- A recess in the back of a ceiling speaker, where the installer connects the line without opening the sound box.
- Datum: the centre of its mouth, against the inside of a 0.8 mm steel panel. x points away from the speaker's axis.
- Panel opening: 36 mm along x, 56 mm along y, corners 8 mm. Screws 3.5 × 13 mm come through at x = ±23.5 and y = ±35.5 mm; the first pair also holds a 1 mm cover. An M20 cable gland in the cover, over the centre of the mouth, reaches 5.2 mm into the cup.
- Terminal: four poles at 5.08 mm along y; screws 2.9 × 13 mm, 31 mm apart; its tags pass through into the sound box. With its plug it stands 19 mm high; the plug is 20.3 mm long. Fingers need 15 mm at the plug's ends, and wires as much in front.
- On the −x side, the driver's 80 mm magnet starts 25 mm from the centre, 16.7 mm deep; a 72 mm disc starts at 29 mm, 12.7 mm deep.
- Airtight; UL 94 V-0.
- 30,000 a year.

Hands and wires set the size. The cup fills the panel's opening and is 40 mm deep, which leaves about 21 mm above the plug while the cover is off, and about 16 mm under the gland once it is on. The terminal sits 9 mm off centre, toward the driver, so there is about 17 mm in front of the plug for wires and as much at each end for fingers.

It is injection moulded in V-0 ABS with 2 mm walls and 1° of draft, and pulls straight out of its mould. A 5.5 mm flange bears on the panel and gives a bead of sealant its land.

Four blind bosses take the panel and cover screws, so none of them opens a leak. The boss nearest the driver ends 14.5 mm deep, above the magnet and about 1.5 mm beside the disc. Two more blind bosses under the floor hold the terminal. The slot for its tags is the only opening, and is sealed when the terminal goes in.

The model, in FreeCAD:

```python
"""Wiring cup. Its mouth lies at z = 0, against the inside of the panel."""

import math
import FreeCAD as App
import Part
from FreeCAD import Vector

DRAFT = 1
BLEND = 0.6  # inside corners of the mouldings
BOSS_D = 7.5
PILOT_D = 2.8
PILOT_DEPTH = 13
CUP_L = 36
CUP_W = 56
CUP_DEPTH = 40
CUP_WALL = 2
CUP_CORNER, CUP_FLANGE, CUP_SCREW_Y, COVER_SCREW_X = 8, 5.5, 35.5, 23.5
POLE_PITCH = 5.08
SOCKET_X = -9
SOCKET_SCREW_Y = 15.5

UP = Vector(0, 0, 1)


def slope(degrees):
    return math.tan(math.radians(degrees))


def peg(d, root, tip, draft=DRAFT):
    """A boss or core pin that narrows from its root to its tip."""
    length = root - tip
    return Part.makeCone(d / 2, d / 2 - length * slope(draft), length, Vector(0, 0, root), -UP)


def rounded(grow, z):
    """The outline of the cup's mouth, grown all round."""
    x, y = CUP_L / 2 - CUP_CORNER, CUP_W / 2 - CUP_CORNER
    r = CUP_CORNER + grow
    return Part.Wire([
        Part.makeLine(Vector(x + r, -y, z), Vector(x + r, y, z)),
        Part.makeCircle(r, Vector(x, y, z), UP, 0, 90),
        Part.makeLine(Vector(x, y + r, z), Vector(-x, y + r, z)),
        Part.makeCircle(r, Vector(-x, y, z), UP, 90, 180),
        Part.makeLine(Vector(-x - r, y, z), Vector(-x - r, -y, z)),
        Part.makeCircle(r, Vector(-x, -y, z), UP, 180, 270),
        Part.makeLine(Vector(-x, -y - r, z), Vector(x, -y - r, z)),
        Part.makeCircle(r, Vector(x, -y, z), UP, 270, 360),
    ])


def ears(reach):
    """A pair of screw ears, joined by a bar along x."""
    r, z = CUP_FLANGE, -CUP_WALL
    outline = Part.Wire([
        Part.makeLine(Vector(-reach, -r, z), Vector(reach, -r, z)),
        Part.Arc(Vector(reach, -r, z), Vector(reach + r, 0, z), Vector(reach, r, z)).toShape(),
        Part.makeLine(Vector(reach, r, z), Vector(-reach, r, z)),
        Part.Arc(Vector(-reach, r, z), Vector(-reach - r, 0, z), Vector(-reach, -r, z)).toShape(),
    ])
    return Part.Face(outline).extrude(Vector(0, 0, CUP_WALL))


def tub(grow, depth):
    """A drafted block hanging from z = 0, with its bottom edges rounded."""
    mouth = rounded(grow, 0)
    bottom = rounded(grow - depth * slope(DRAFT), -depth)
    block = Part.makeLoft([mouth, bottom], True, True)
    lowest = min(block.Faces, key=lambda f: f.CenterOfMass.z)
    return block.makeFillet(BLEND + grow, lowest.Edges)


CUP_SCREWS = [(0, -CUP_SCREW_Y), (0, CUP_SCREW_Y)]
COVER_SCREWS = [(-COVER_SCREW_X, 0), (COVER_SCREW_X, 0)]
SOCKET_SCREWS = [(SOCKET_X, -SOCKET_SCREW_Y), (SOCKET_X, SOCKET_SCREW_Y)]

floor = -CUP_DEPTH - CUP_WALL

# flange with its screw ears
cup = Part.Face(rounded(CUP_FLANGE, -CUP_WALL)).extrude(Vector(0, 0, CUP_WALL))
cup = cup.fuse(ears(COVER_SCREW_X)).removeSplitter()
cup = cup.fuse(ears(CUP_SCREW_Y).rotated(Vector(0, 0, 0), UP, 90)).removeSplitter()

# cup, blended into the underside of the flange, then hollowed
cup = cup.fuse(tub(CUP_WALL, -floor)).removeSplitter()
half_l, half_w = CUP_L / 2 + CUP_WALL + 0.5, CUP_W / 2 + CUP_WALL + 0.5
joint = App.BoundBox(
    -half_l, -half_w, -CUP_WALL - 0.1,
    half_l, half_w, -CUP_WALL + 0.1,
)
cup = cup.makeFillet(BLEND, [e for e in cup.Edges if joint.isInside(e.BoundBox)])
cup = cup.cut(tub(0, CUP_DEPTH))

for x, y in CUP_SCREWS + COVER_SCREWS:
    cup = cup.fuse(peg(BOSS_D + 1, -CUP_WALL, -PILOT_DEPTH - 1.5).translated(Vector(x, y, 0)))
    cup = cup.cut(peg(PILOT_D + 0.1, 0, -PILOT_DEPTH, 0.5).translated(Vector(x, y, 0)))

for x, y in SOCKET_SCREWS:
    cup = cup.fuse(peg(6, floor, -CUP_DEPTH - 12.5).translated(Vector(x, y, 0)))
    cup = cup.cut(peg(2.4, -CUP_DEPTH, -CUP_DEPTH - 11, 0.5).translated(Vector(x, y, 0)))

slot_l, slot_w = 5.4, 4 * POLE_PITCH + 0.4
cup = cup.cut(
    Part.makeBox(
        slot_l, slot_w, 2 * CUP_WALL,
        Vector(SOCKET_X - slot_l / 2, -slot_w / 2, floor - CUP_WALL),
    )
)

result = cup.removeSplitter()
Part.show(result)
```
